- Needed: the needle that carries a plastic ear tag's male half through an animal's ear. One per tool, 20,000 a year.
- Datum: the jaw's lower face, where the needle's thrust is taken. The tip must lie 23.5 mm below it.
- The jaw is aluminium, 9.1 mm thick, with a 4.1 mm hole. There is a 10 mm spot face on each side.
- An M4 nut, 3.2 mm high, goes on above the jaw.
- The tag's soft stem grips the needle. From its mouth the bore is 3 mm for 9 mm, 2.4 mm for 7.5 mm and 1.4 mm for 3 mm, with bevelled mouth and shoulders. The hard point is pushed from the bore's end.
- Thrust is 450 N along the axis, with sideways jerks from the animal.
- It gets wet and is disinfected, and users replace it in the yard.

The bore allows only 1.4 mm at the tip, and a needle that thin over the full 19.5 mm would buckle near 245 N. So the pin fills the bore: 3, 2.4 and 1.4 mm, with small cones at the steps. A 0.3 mm bevel at the tip leaves a 0.8 mm end face, which sees at most 450 / 0.50 = 900 MPa. Stainless 420, hardened to about 46 HRC, takes that and the disinfectant.

An 8 mm collar passes the thrust to the jaw at about 15 MPa, so the nut does no work in piercing. The collar is 4 mm high, which puts the tip at 23.5 mm. The bending moment from sideways jerks is greatest where the pin leaves the collar, and a 0.5 mm radius eases that corner.

The tail is 12.5 mm long, enough for jaw and nut with 0.2 mm over. Only its last 5.5 mm is threaded, and the plain part sits in the jaw's hole.

All but the collar's flats is round, so it is turned from bar before hardening. A fully round pin would leave users nothing to hold when they change it: it could spin with the nut. So the collar has two opposite flats, 7 mm across and over its full height, milled before hardening. A second spanner of the M4 nut's size holds it, and the pressure on the jaw stays at about 15 MPa.

The part in CadQuery (millimetres):

```python
"""Tag pin. The collar bears on z = 0; the steps fill the male tag's stem."""

import cadquery as cq

PIN_STEPS = [(8, 4), (3, 9), (2.4, 7.5), (1.4, 3)]
PIN_ROOT_R, PIN_BREAK = 0.5, 0.3
PIN_TAIL = 12.5
COLLAR_AF = 7  # across the collar's flats, the same spanner as the M4 nut
M4 = 4

(collar_d, collar_h), z = PIN_STEPS[0], 0
pin = cq.Workplane("XY").circle(M4 / 2).extrude(PIN_TAIL).faces(">Z").edges().chamfer(0.5)
for (d, length), (next_d, _) in zip(PIN_STEPS, PIN_STEPS[1:] + [(0, 0)]):
    pin = pin.union(cq.Workplane("XY", origin=(0, 0, z)).circle(d / 2).extrude(-length))
    z -= length
    if d < collar_d and next_d:
        pin = pin.union(
            cq.Workplane(
                obj=cq.Solid.makeCone(
                    d / 2, next_d / 2, (d - next_d) / 2, cq.Vector(0, 0, z), cq.Vector(0, 0, -1)
                )
            )
        )

# collar rims and the pin's tip
pin = pin.edges(cq.selectors.RadiusNthSelector(-1)).chamfer(PIN_BREAK)
pin = pin.faces("<Z").edges().chamfer(PIN_BREAK)

# root of the first step, under the collar
root = PIN_STEPS[1][0] / 2 + 0.1
pin = pin.edges(
    cq.selectors.BoxSelector(
        (-root, -root, -collar_h - 0.1), (root, root, -collar_h + 0.1), boundingbox=True
    )
).fillet(PIN_ROOT_R)

# two flats on the collar, to hold the pin while the nut is turned
flats = (
    cq.Workplane("XY")
    .pushPoints([(0, side * (COLLAR_AF + collar_d) / 2) for side in (-1, 1)])
    .rect(collar_d, collar_d)
    .extrude(-collar_h)
)
pin = pin.cut(flats)

result = pin
```
